Needed: the inner side of a sheet-metal hood at a cart's front corner, for left and right hoods alike, 24 a year. It keeps hands and splashes out of the hood.

- x is from the cart's middle, depth from the front face, height from the floor.
- The hood's front and back sheets have inner faces at depths 2 and 688; its top's underside is at height 668. The liner is welded to them, and the top is trimmed to suit it.
- The frame's upper edge lies at height 412, on a rib at x 718 to 726; the hood must draw off forward over it. Between the rib and the cabinet the frame is open down to its deck, at height 178.
- An electrical cabinet stands beside the hood: its side at x 625, its back at depth 310.
- Behind the cabinet an upright motor reaches x 694, between depths 346 and 494.
- The hood should keep as much room inside as it can.
- It carries no load but its own handling.

A straight wall would have to clear the motor over its whole length and would waste 95 mm of hood beside the cabinet. So the liner steps. It runs at x 630, 5 mm from the cabinet, then turns out to x 725, 31 mm clear of the motor. The step lies at depth 328 to 330, about midway between the cabinet's back and the motor.

With no load to carry, 2 mm DC01 sheet is enough. It is laser-cut, folded twice at right angles with a 2 mm inside radius, welded into the hood and powder-coated with it.

It is 254 mm high, from 414 to 668 mm, which leaves 2 mm above the frame. Its ends meet the hood's sheets at depths 2 and 688, and all four corners are cropped by 2 mm to clear the hood's bends. Uncropped ends would have to stop 2 mm short of the sheets. That gap would be as wide as the sheet is thick: too much for a sound weld, and a way in for splashes. The liner has no holes and no top or bottom, so turned over it fits the opposite hood.

The liner alone does not keep hands out. From behind the cabinet a hand can pass under the step, through an opening 93 mm wide and 236 mm high, or through the rib's windows, which measure up to 257 by 85 mm, or through the rib's cable port, which is 70 mm wide inside its grommet. So the frame's designer is asked for a plate of 90 by 234 mm, upright on the deck's back edge between cabinet and rib. That edge lies at depth 310, 18 mm short of the step, so the plate's top must be folded back 20 mm to end beneath the step. The same designer is asked for 2 mm sheet over the windows, and for a grommet in the port that is closed but for its cables. Until the frame has all three, a hand can still reach into the hood.

The part in build123d (millimetres):

```python
"""Stepped liner. x is from the cart's middle, y is the depth from the front face, and z is from the liner's mid-height, 541 above the floor."""

from build123d import *

SHEET = 2
FRAME_TOP = 412
HOOD_TOP = 670
HOOD_DEPTH = 690
HOOD_INNER = 630
HOOD_STEP = (725, 330)
WAYS = {"+x": (1, 0, 0), "-x": (-1, 0, 0), "+y": (0, 1, 0), "-y": (0, -1, 0), "+z": (0, 0, 1), "-z": (0, 0, -1)}


def across(axis, at):
    return {"x": Plane.YZ.offset(at), "y": Plane.XZ.offset(-at), "z": Plane.XY.offset(at)}[axis]


def slab(axis, start, end, outline, mode=Mode.ADD):
    with BuildSketch(across(axis, start)) as sketch:
        Polygon(*[corner[:2] for corner in outline], align=None)
        for u, v, *r in outline:
            if r and r[0]:
                fillet(sketch.vertices().sort_by_distance((u, v, 0))[0], r[0])
    extrude(sketch.sketch, end - start, dir=WAYS["+" + axis], mode=mode)


def folded(axis, start, end, path, t=SHEET):
    """Sheet folded at right angles along a path, its thickness to the path's left, its inside radius t."""
    ways = [(Vector(b) - Vector(a)).normalized() for a, b in zip(path, path[1:])]
    lefts = [Vector(-w.Y, w.X) * t for w in ways]
    shifts = [lefts[0], *[a + b for a, b in zip(lefts, lefts[1:])], lefts[-1]]
    turns = [0, *[round(a.cross(b).Z) for a, b in zip(ways, ways[1:])], 0]
    near = [(u, v, {0: 0, 1: 2 * t, -1: t}[k]) for (u, v), k in zip(path, turns)]
    far = [(u + s.X, v + s.Y, {0: 0, 1: t, -1: 2 * t}[k]) for (u, v), s, k in zip(path, shifts, turns)]
    slab(axis, start, end, near + far[::-1])


LINER_H = HOOD_TOP - SHEET - FRAME_TOP - 2

x, y = HOOD_STEP
with BuildPart() as liner:
    folded("z", -LINER_H / 2, LINER_H / 2, [(x, HOOD_DEPTH - SHEET), (x, y), (HOOD_INNER, y), (HOOD_INNER, SHEET)])
    crossways = liner.edges().filter_by(Axis.X).group_by(Axis.Y)
    chamfer(crossways[0] + crossways[-1], SHEET)  # the ends' corners clear the hood's bends, whose inside radius is one thickness

result = liner.part
```
